Glue drips from a dispensing needle onto the drive below. This cover lies over the screw and rails while a moving table straddles it.

Heights are from the deck; widths from the centreline.

- Carriage wings pass out on both sides, 1.8 to 9.8 mm high, over 400 mm of travel. Outside the cover they turn up at ±135 mm.
- The table's saddle passes above, its underside at 22.3 mm.
- Rear rest: top at 19.6 mm, ±128 mm wide.
- Front block: 620 mm ahead of the rest's rear face, M3 threads in its front at ±60 mm, 6.5 mm high.
- A separate stiffening channel, 40 mm wide, is spot welded beneath and carries a leaning hand. Its two tongues enter the rest from the front and keep the cover's rear end down.
- It must come off forward with the table in place.
- 200 a year.

Only 2.7 mm lies between the rest and the saddle, so the top must be thin sheet: 1.2 mm DC01, its upper face at 20.8 mm. That leaves 1.5 mm under the saddle.

The sides turn down as short lips to 11.3 mm, which is 1.5 mm above the passing wings. Drips run off over the lips and not onto the screw. At ±131 mm they stay 4 mm inside the upturned wings.

To slide off forward past the carriage, the cover has no rear wall at all. The front wall comes down almost to the deck, with a short leg at each corner, and takes the two M3 screws. Once they are out, nothing behind it catches the wings.

It is laser cut and bent, and powder coated after the stiffener has been welded in, so the coat also covers the weld marks.

The part in CadQuery (millimetres):

```python
"""Y cover. Open at the rear: with its two screws out it slides forward from under the saddle, and bares screw, rails and grease nipples.

+x is forward, and the rest's rear face is at x = -24. z = 0 is the bench under the machine; the deck's upper face is at DECK_Z = 163.2."""

import cadquery as cq

SHEET = 1.2
SEAM = 0.3
CLEARANCE = {3: 3.4, 4: 4.5, 5: 5.5, 6: 6.6, 8: 9}
HALF = 317.5
BED_Z = 60
BED_T = 12
PILLAR_L = 90
BED_TOP = BED_Z + BED_T
DECK_UNDER = BED_TOP + PILLAR_L
DECK_Z = DECK_UNDER + SHEET
BACK_X = -25
Y_COVER_HALF, Y_COVER_END, Y_COVER_Z, Y_COVER_LIP, Y_COVER_LEG = 131, 597, 184, 174.5, 7
COVER_SCREW = (60, 6.5)

corner, foot = 2 * SHEET + SEAM, DECK_Z + SEAM
inner_half, inner_z = Y_COVER_HALF - SHEET, Y_COVER_Z - SHEET

# Bends have one thickness inside.
channel = (
    cq.Workplane("YZ", origin=(BACK_X, 0, 0))
    .polyline([
        (Y_COVER_HALF, foot),
        (Y_COVER_HALF, Y_COVER_Z),
        (-Y_COVER_HALF, Y_COVER_Z),
        (-Y_COVER_HALF, foot),
        (-inner_half, foot),
        (-inner_half, inner_z),
        (inner_half, inner_z),
        (inner_half, foot),
    ])
    .close()
    .extrude(Y_COVER_END - corner - BACK_X)
    .edges("|X and >>Z[-2]").fillet(SHEET)
    .edges("|X and >Z").fillet(2 * SHEET)
)

# The sides reach down to the deck only at the front legs.
side_opening = (
    cq.Workplane("XZ")
    .moveTo((BACK_X - 5 + Y_COVER_END - Y_COVER_LEG) / 2, (DECK_Z - 5 + Y_COVER_LIP) / 2)
    .rect(Y_COVER_END - Y_COVER_LEG - (BACK_X - 5), Y_COVER_LIP - (DECK_Z - 5))
    .extrude(HALF, both=True)
    .edges("|Y").fillet(1)
)

# Top and front flap, bent from one sheet.
front = (
    cq.Workplane("XZ")
    .polyline([
        (Y_COVER_END, DECK_Z + 2.5),
        (Y_COVER_END, Y_COVER_Z),
        (BACK_X, Y_COVER_Z),
        (BACK_X, inner_z),
        (Y_COVER_END - SHEET, inner_z),
        (Y_COVER_END - SHEET, DECK_Z + 2.5),
    ])
    .close()
    .extrude(Y_COVER_HALF - corner, both=True)
    .edges(cq.selectors.NearestToPointSelector((Y_COVER_END - SHEET, 0, inner_z))).fillet(SHEET)
    .edges("|Y and >Z and >X").fillet(2 * SHEET)
)

screw_holes = (
    cq.Workplane("YZ", origin=(Y_COVER_END, 0, DECK_Z + COVER_SCREW[1]))
    .pushPoints([(-COVER_SCREW[0], 0), (COVER_SCREW[0], 0)])
    .circle(CLEARANCE[3] / 2)
    .extrude(-SHEET)
)

result = channel.cut(side_opening).union(front).cut(screw_holes)
```
